When a trolling motor is stowed, its underwater unit rests on two hinged ramps on the deck mount. This part carries the right ramp's hinge and closes the mount's flank.

Datum: x forward from the steering shaft, z up from the deck, y outward from the centre plane.
- The base has a rib with its outer face at y = 60 and two M5 threads, 9 mm deep, at (x, z) = (-68, 34) and (-38, 34). Its flange is 5 mm thick and reaches y = 85 and x = 62.
- The ramp turns 25° about (45, 55). Its hub has a 12.6 mm bore, from y = 70 to the ramp's outer face at y = 78.
- A side cover lands at y = 96 on (-30, 54), with a 6.3 mm tapping screw that reaches in to y = 80.5. Elsewhere its inside is at y = 97 or beyond, but its edge crosses this part at y = 96.5.
- Load on the hinge: 150 N in a 3 g shock.
- Sun, spray and knocks.
- Quantity: 30,000 a year.

One moulding in PA6-GF30 can be hinge, bracket and outer skin together. It is a 3 mm shell, open toward the mount, with its outer face at y = 96.

Two 16 mm posts reach in to the base's rib. Their screw heads sit in deep counterbores, 4 mm from the rib, so an M5 x 12 screw gets 8 mm of thread. The lower rim is notched over the base's flange with 0.15 mm to spare at the open side, which draft narrows to 0.03 mm at the flange's edge, so a load from above soon comes to rest on the flange.

The ramp turns on a moulded stub. Draft takes it from 12.7 mm at the root to about 12.3 mm at the tip, free in the 12.6 mm bore. The stub ends at y = 69.7, 0.3 mm past the hub, so a screw and washer on its end don't clamp the ramp. Two ribs cross at its root and spread the 150 N into the shell.

A boss with a 5.4 mm pilot hole takes the side cover's screw.

The part in CadQuery (millimetres):

```python
"""Right skid. Here y is the brief's z (up), and z is the brief's y (outward)."""

import math
import cadquery as cq

PIN_DRAFT = 0.6
BASE_FORE = 62
BASE_W = 170
BASE_T = 5
RIB_OUT = 60
RAMP_PIVOT = (45, 55)
RAMP_OUT = 78
SKID, SKID_Y, SKID_SCREWS = [(-82, 0, 6), (124, 0, 12), (132, 17, 14), (78, 73, 120), (40, 85, 120), (-10, 80, 120), (-82, 54, 8)], 96, [(-68, 34), (-38, 34)]
SIDE_SCREWS = [(-331, 73), (-30, 54)]


def outline(corners, inset=0):
    """A closed wire from corners (x, y, radius), counter-clockwise, moved in by inset."""
    points, arcs = [cq.Vector(x, y, 0) for x, y, _ in corners], []
    for k, p in enumerate(points):
        before, after = p - points[k - 1], points[(k + 1) % len(points)] - p
        u, v = before.normalized(), after.normalized()
        turn = math.atan2(u.cross(v).z, u.dot(v))
        reach = abs(math.tan(turn / 2))
        r = max(min(corners[k][2], 0.49 * min(before.Length, after.Length) / reach) - inset * math.copysign(1, turn), 1)
        p = p + cq.Vector(0, 0, 1).cross(u + v) * (inset / (1 + u.dot(v)))
        arcs.append((p - u * (r * reach), p + v * (r * reach)))
    path = cq.Workplane("XY").moveTo(arcs[-1][1].x, arcs[-1][1].y)
    for start, end in arcs:
        path = path.lineTo(start.x, start.y).tangentArcPoint((end.x, end.y), relative=False)
    return path.close()


def oblong(x0, y0, x1, y1, r=1):
    return [(x0, y0, r), (x1, y0, r), (x1, y1, r), (x0, y1, r)]


def pad(corners, z0, z1, inset=0, draft=1, edge=0):
    """The outline drawn from z0 to z1, narrowing by the draft, with its far edge rounded."""
    solid = outline(corners, inset).extrude(abs(z1 - z0), taper=draft)
    if edge:
        solid = solid.faces(">Z").edges().fillet(edge)
    if z1 < z0:
        solid = solid.mirror("XY")
    return solid.translate((0, 0, z0))


def post(d, z0, z1, at=(0, 0), draft=0):
    """A round post, d across at z0, narrowing toward z1."""
    h, base, way = abs(z1 - z0), cq.Vector(*at, z0), cq.Vector(0, 0, z1 - z0)
    if draft:
        return cq.Solid.makeCone(d / 2, d / 2 - h * math.tan(math.radians(draft)), h, base, way)
    return cq.Solid.makeCylinder(d / 2, h, base, way)


def rib(start, end, z0, z1, thick=2.2):
    """A rib along x or y, from its root at z0 to z1."""
    return pad(oblong(start[0] - thick / 2, start[1] - thick / 2, end[0] + thick / 2, end[1] + thick / 2), z0, z1, draft=0.5)


def skid_notch():
    return pad(oblong(-100, -10, BASE_FORE + 1, BASE_T + 0.15), RAMP_OUT, BASE_W / 2 + 0.4)


rim, (x, z) = RAMP_OUT + 0.4, RAMP_PIVOT
skid = pad(SKID, rim, SKID_Y, edge=4).cut(pad(SKID, rim, SKID_Y - 3, 3, edge=1))
for ends in (((x, 0), (x, 90)), ((SIDE_SCREWS[1][0], z), (130, z))):
    skid = skid.union(rib(*ends, SKID_Y - 2, rim).intersect(pad(SKID, rim, SKID_Y - 2, 1.5)))
skid = skid.cut(skid_notch())  # rim and rib stand on the base's flange

for at in SKID_SCREWS:
    skid = skid.union(post(16, SKID_Y - 1, RIB_OUT, at, 0.5))
skid = (
    skid
    .union(post(12.7, SKID_Y - 1, 69.7, RAMP_PIVOT, 0.5))
    .union(post(12.5, SKID_Y - 1, 79, SIDE_SCREWS[1], 0.5))
)
for at in SKID_SCREWS:
    skid = skid.cut(post(10.8, SKID_Y, RIB_OUT + 4, at, 0.5)).cut(post(5.5, 50, 70, at))
skid = (
    skid
    .cut(post(4.2, 69.7, SKID_Y - 3, RAMP_PIVOT, PIN_DRAFT))
    .cut(post(5.4, SKID_Y, 79, SIDE_SCREWS[1], PIN_DRAFT))
)

result = skid
```
